Lower cover for the tail bay of a farm drone. Datum: bay centre, z up, mirrored at −x.

- Meets the upper cover at z 30 on this outline (x, y, corner radius): (76, 60, 8), (90, 53, 8), (140, 49, 14), (190, 23, 10), (199, −8, 20), (186, −72, 30), (152, −102, 20).
- Hangs from a deck, underside at z −38, by M3 screws at (96, −76) and (104, 16).
- M3 screws join it to the upper cover's inner tabs at z 20, at (66, 60) and (170, 33).
- Arm hinges and legs fill the space outboard of a line from (112, −42) to (211, 38); a frame beam fills x ±150, y below −88, above z −42.
- Hose couplings, 14 mm across, reach z −73 at (11, 29); an 8 mm cable drops at (0, −4).
- Hosed daily, knocked about.
- 3,000 a year.

Knocks and hosing call for a tough, closed skin, so this is a PC-ABS moulding with 2.5 mm walls. From the seam the sides lean in slightly to z −40, then by another 18 mm down to a floor at z −71. That shape releases from the tool like a bowl, and it leaves the couplings 2 mm proud of the floor, where a hand can reach them.

The floor is 33 mm below the deck, so four hollow columns rise to meet it. Each is 11.5 mm across at the deck and closes there with a 2.5 mm web. The short M3 screws sit up inside the columns and clamp only that web.

The corners are cut away through the full height for the hinges and legs, with draft on the cut, and a notch clears the beam. The holes in the floor lie along the draw and come from the tool. Those in the sides would each need a slide, so they are drilled afterwards.

CAD program (build123d, mm):

```python
"""Tail shell."""

import math
from collections import namedtuple
from build123d import *

Y = Vector(0, 1, 0)
Z = Vector(0, 0, 1)
SIDES = (1, -1)
CUT = Mode.SUBTRACT
PITCH = {3: 0.5, 4: 0.7, 5: 0.8, 6: 1.0, 8: 1.25}
CLEAR = {3: 3.4, 4: 4.5, 5: 5.5, 6: 6.6, 8: 9.0}
SUNK_D = 13.44  # head of an ISO 10642 M6 screw
COVER_WALL = 2.5
BAY_HALF, DECK_T = 35, 3
DECK_TOP = BAY_HALF + DECK_T
COLLAR_X = 229
SWEEP = {"tail": 39, "nose": 34.5}
FORK_BACK = -38
SEAM_Z, CHINE_Z, KEEL_Z, KEEL_INSET, COVER_SCREW_Z = 30, -40, -71, 20, 20
COVER_PLAN = {"tail": [(76, 60, 8), (90, 53, 8), (140, 49, 14), (190, 23, 10), (199, -8, 20), (186, -72, 30), (152, -102, 20)],
              "nose": [(45, 196, 20), (80, 186, 20), (140, 128, 40), (191, 28, 10), (198, -8, 20), (184, -76, 30), (152, -108, 20)]}
SHELL_NOTCH = (-150, 150, -130, -88, -DECK_TOP - 4)
SHELL_BOSSES = [(s * x, y) for s in SIDES for x, y in ((96, -76), (104, 16))]
CAMERA_Z = -14
METER_Y = 29
METER_INLET_X = 11
DROP_AT = (0, -4)
DROP_D = 16
Bore = namedtuple("Bore", "at along d depth kind", defaults=["drill"])


def point(frame, x=0, y=0, z=0):
    return (frame * Pos(x, y, z)).position


def way(frame, direction):
    return point(frame, *direction) - frame.position


def slope(degrees):
    return math.tan(math.radians(degrees))


def arm_in_bay(end, side):
    return Pos(side * COLLAR_X, 0, 0) * Rot(0, 0, 90 - side * (90 - SWEEP[end]))


def fork_in_bay(end, side):
    """One fork serves both hands: turned over, its pin lies on the other side."""
    return arm_in_bay(end, side) * Rot(180 * (side > 0), 0, 0)


def on_fork(end, side, x, y):
    return tuple(point(fork_in_bay(end, side), x, y))[:2]


def anticlockwise(points):
    area = sum(a[0] * b[1] - b[0] * a[1] for a, b in zip(points, [*points[1:], points[0]]))
    return list(points if area > 0 else points[::-1])


def rounded(points, r=0):
    """For each corner of a polygon: where its arc starts, its middle, its end, and its radius (negative for a right turn)."""
    arcs = []
    for a, b, c in zip([points[-1], *points], points, [*points[1:], points[0]]):
        p, radius = Vector(b[:2]), b[2] if len(b) > 2 else r
        u, v = (Vector(a[:2]) - p).normalized(), (Vector(c[:2]) - p).normalized()
        half = math.radians(u.get_angle(v)) / 2
        middle = p + (u + v).normalized() * (radius / math.sin(half) - radius) if radius else p
        arcs.append((p + u * radius / math.tan(half), middle, p + v * radius / math.tan(half), math.copysign(radius, v.cross(u).Z)))
    return arcs


def outline(points, plane=Plane.XY, r=0):
    """The sketch of a polygon on a plane; a third number rounds that corner."""
    arcs, edges = rounded(anticlockwise(points), r), []
    for (start, middle, end, radius), following in zip(arcs, [*arcs[1:], arcs[0]]):
        if radius:
            edges.append(Edge.make_three_point_arc(start, middle, end))
        edges.append(Edge.make_line(end, following[0]))
    return plane * Face(Wire(edges))


def inset(points, by, keep_radii=False):
    """The polygon with every side moved inward."""
    points, moved = anticlockwise(points), []
    for a, b, c in zip([points[-1], *points], points, [*points[1:], points[0]]):
        u, v = (Vector(b[:2]) - Vector(a[:2])).normalized(), (Vector(c[:2]) - Vector(b[:2])).normalized()
        p = Vector(b[:2]) + Z.cross(u + v) * by / (1 + u.dot(v))
        radius = [r if keep_radii or not r else max(r - by * math.copysign(1, u.cross(v).Z), 1) for r in b[2:]]
        moved.append((p.X, p.Y, *radius))
    return moved


def both_sides(half):
    return [*half, *[(-p[0], *p[1:]) for p in half[::-1] if p[0]]]


def corners(x0, x1, y0, y1):
    return [(x0, y0), (x1, y0), (x1, y1), (x0, y1)]


def level(z):
    return Plane.XY.offset(z)


def pad(x0, x1, y0, y1, z0, z1, r=0, draft=0, mode=Mode.ADD):
    """A rectangle extruded from z0 to z1, narrowing by the draft."""
    extrude(outline(corners(x0, x1, y0, y1), level(z0), r), z1 - z0, taper=draft, mode=mode)


def boss(at, along, d, length, draft=0, mode=Mode.ADD):
    """A round boss or pocket, narrowing by the draft."""
    foot = (Align.CENTER, Align.CENTER, Align.MIN)
    with Locations(Plane(Vector(at), z_dir=along)):
        if draft:
            Cone(d / 2, d / 2 - length * slope(draft), length, align=foot, mode=mode)
        else:
            Cylinder(d / 2, length, align=foot, mode=mode)


def stack(rows, mode=Mode.ADD):
    loft([outline(points, level(z)) for z, points in rows], ruled=True, mode=mode)


def drill(bores):
    """Threads are drawn at their major diameter; under a blind one the tap drill runs on."""
    hole = lambda b, d, depth: Solid.make_cylinder(d / 2, depth, Plane(Vector(b.at), z_dir=b.along))
    holes = [hole(b, b.d, b.depth) for b in bores]
    holes += [hole(b, round(b.d - PITCH[b.d], 1), b.depth + 3 * PITCH[b.d]) for b in bores if b.kind == "blind tap"]
    holes += [Solid.make_cone(SUNK_D / 2 + 0.5, b.d / 2, (SUNK_D - b.d) / 2 + 0.5, Plane(b.at - b.along * 0.5, z_dir=b.along)) for b in bores if b.kind == "sunk"]
    if holes:
        add(holes, mode=CUT)


def cover_screw_frames(end):
    """On the shell's outside, +z into the wall: two at the end and one on each cheek."""
    plan, frames = COVER_PLAN[end], []
    a, b = Vector(plan[2][:2]), Vector(plan[3][:2])
    for s in SIDES:
        for at, inward in ((Vector(plan[0][0] - 10, plan[0][1]), -Y), (a + (b - a) * 0.6, (b - a).normalized().cross(Z))):
            frames.append(Location(Plane((s * at.X, at.Y, COVER_SCREW_Z), x_dir=Z, z_dir=(s * inward.X, inward.Y, 0))))
    return frames


def shell_opening(end):
    """The shell is open where the forks, legs and bulkhead stand."""
    outer, inner = on_fork(end, 1, 10, FORK_BACK - 3), on_fork(end, 1, -118, FORK_BACK - 3)
    with BuildPart() as opening:
        for s in SIDES:
            plan = [(s * x, y) for x, y in (outer, inner, (inner[0], -130), (outer[0], -130))]
            extrude(outline(plan, level(KEEL_Z - 1)), SEAM_Z - KEEL_Z + 2, taper=-0.6)
        pad(*SHELL_NOTCH, SEAM_Z + 1, draft=-1)
    return opening.part


def shell_moulding(end):
    plan, w = both_sides(COVER_PLAN[end]), COVER_WALL
    keel, chine = inset(plan, KEEL_INSET, True), inset(plan, 2, True)
    with BuildPart() as shell:
        stack([(KEEL_Z, keel), (CHINE_Z, chine), (SEAM_Z, plan)])
        stack([(KEEL_Z + w, inset(keel, 0.6 * w)), (CHINE_Z + 0.3 * w, inset(chine, w)), (SEAM_Z, inset(plan, w))], CUT)
        add(shell_opening(end), mode=CUT)
        for p in SHELL_BOSSES:
            boss((*p, -DECK_TOP), -Z, 11.5, -KEEL_Z - DECK_TOP - 1, draft=-1)
            boss((*p, -DECK_TOP - w), -Z, 7.5, -KEEL_Z - DECK_TOP, draft=-1, mode=CUT)
            boss((*p, -DECK_TOP), -Z, CLEAR[3], w, mode=CUT)
        holes = [(*DROP_AT, DROP_D)] + [(s * METER_INLET_X, METER_Y, 15) for s in SIDES if end == "tail"]
        drill([Bore((x, y, KEEL_Z), Z, d, w) for x, y, d in holes])
    return shell.part


def shell_holes(end):
    holes = [Bore(f.position, way(f, Z), CLEAR[3], 4) for f in cover_screw_frames(end)]
    return holes + [Bore((0, COVER_PLAN[end][0][1], CAMERA_Z), -Y, 22, 6)] * (end == "nose")


end = "tail"
blank = shell_moulding(end)
holes = shell_holes(end)

with BuildPart() as piece:
    add(blank)
    drill(holes)

result = piece.part
```
